- Wall of a desk compass's base. It joins floor, glass and hinge, and keeps the lid shut.
- Datum: the rim where the lid rests, z = 0, z running down to the desk; hinge at +y.
- Lid: rim 78 mm across, with a recess 76 mm across and 1.1 mm deep for locating. The shut lid sits 0.14 mm toward the hinge.
- Glass 72.5 × 1.5 mm, top face at z = 1.3. Under it an O-ring 70 × 1 mm, to be squeezed to 0.8 mm.
- Glass retainer: 74.09 to 74.14 mm across, from z = 0 to 1.3.
- Floor: brass disc 73 × 2 mm, underside at z = 14, never removed. It carries a 68.6 mm card.
- Hinge leaf: 15 mm wide, bearing at y = 37.6 from z = 1.2 to 9.5; M2 screws at x = ±4.3, z = 6.1, reaching 3 mm in, up to 400 N each.
- A compass needle swings inside. Weight helps the open case stand.
- 1,500 a year, indoors.

The ring must be non-magnetic, heavy and easy to join to a brass floor, so it is C360 brass, turned from tube to save the core.

A lip 75.8 mm across and 1 mm high enters the lid's recess. With the lid 0.14 mm rearward, the front rubs by 0.04 mm and holds it shut. Machined sizes alone won't keep so fine a rub, so the hinge leaves' faces are dressed at fitting until 3 to 5 N at the rim opens the lid. Inside, the steps follow the glazing: a 74 mm mouth, bored H7 (74.00 to 74.03 mm) so that the retainer has 0.06 to 0.14 mm of press, a shoulder at 1.3 mm that stops the retainer, a 73 mm bore with room round the glass, and a 72 mm seat that centres the O-ring on a ledge at 3.6 mm. These are cut in one chucking, so that they run true.

Below the ledge the bore is 69 mm, which passes the card and leaves a 3.5 mm wall. At the hinge screws the wall is 3.4 mm thick, enough for their 3 mm of thread. A 73.3 mm rebate takes the floor with 0.15 mm all round for soft solder. The hinge flat is 15.2 mm wide across the band and 11 mm on the body below, which still spans both screws. A 78 mm band, 4.3 mm high, matches the lid's rim over a 76 mm body.

The model, in OpenSCAD:

```openscad
// Base ring.

$fn = 96;
RING_FN = 360;
eps = 0.01;

CASE_D = 78;
BAND_H = 4.3;
BODY_D = 76;
WINDOW_D = 69;
EDGE = 0.3;
LEAD = 0.2;
BASE_H = 14;
LIP_D = 75.8;
LIP_H = 1;
LIP_LEAD = [0.1, 0.3];
MOUTH_D = 74;
RETAINER_H = 1.3;
GLASS_T = 1.5;
GLASS_BORE = 73;
SEAL_GAP = 0.8;
SEAL_SEAT_D = 72;  // it centres the O-ring and stays clear of the glass
SEAL_SEAT_H = 0.6;
LEDGE = RETAINER_H + GLASS_T + SEAL_GAP;  // below the face of the retaining ring
FLOOR_D = 73;  // the floor is the open lid's counterweight
FLOOR_T = 2;
SOLDER_GAP = 0.3;
SEAT_Y = 37.6;
SEAT_W = 15.2;
SEAT_L = 10;
LEAF_T = 3;
SCREW_D = 2;
SCREW_L = 6;
SCREW_X = 4.3;
SCREW_Z = 6.1;

// Seats for the retaining ring, whose face lies at top, and for the glass and its O-ring.
function glazing(top, window) =
    let (shoulder = top + RETAINER_H, ledge = top + LEDGE)
    [
        [MOUTH_D / 2, shoulder],
        [GLASS_BORE / 2, shoulder],
        [GLASS_BORE / 2, ledge - SEAL_SEAT_H],
        [SEAL_SEAT_D / 2, ledge - SEAL_SEAT_H],
        [SEAL_SEAT_D / 2, ledge],
        [window / 2, ledge]
    ];

function reverse(points) = [for (i = [len(points) - 1 : -1 : 0]) points[i]];

BAND = [
    [CASE_D / 2 - EDGE, 0],
    [CASE_D / 2, EDGE],
    [CASE_D / 2, BAND_H - EDGE],
    [CASE_D / 2 - EDGE, BAND_H],
    [BODY_D / 2, BAND_H]
];
LIP = [
    [LIP_D / 2 - LIP_LEAD[0], -LIP_H],
    [LIP_D / 2, LIP_LEAD[1] - LIP_H],
    [LIP_D / 2, 0]
];
BASE_MOUTH = concat(
    [[MOUTH_D / 2 + LEAD, -LIP_H], [MOUTH_D / 2, LEAD - LIP_H]],
    glazing(0, WINDOW_D)
);

// What the ring loses at the hinge: a flat for the leaf, and two tapped holes.
module hinge_seat() {
    translate([-SEAT_W / 2, SEAT_Y, -SEAT_L])
        cube([SEAT_W, LEAF_T, 2 * SEAT_L]);
    for (x = [-SCREW_X, SCREW_X])
        translate([x, SEAT_Y + eps, SCREW_Z])
            rotate([90, 0, 0])
                cylinder(d = SCREW_D, h = SCREW_L + eps);
}

rebate_r = (FLOOR_D + SOLDER_GAP) / 2;
rebate_z = BASE_H - FLOOR_T;

module ring() {
    difference() {
        rotate_extrude($fn = RING_FN)
            polygon(concat(
                LIP,
                BAND,
                [
                    [BODY_D / 2, BASE_H - EDGE],
                    [BODY_D / 2 - EDGE, BASE_H],
                    [rebate_r, BASE_H],
                    [rebate_r, rebate_z],
                    [WINDOW_D / 2, rebate_z]
                ],
                reverse(BASE_MOUTH)
            ));
        hinge_seat();
    }
}

ring();
```
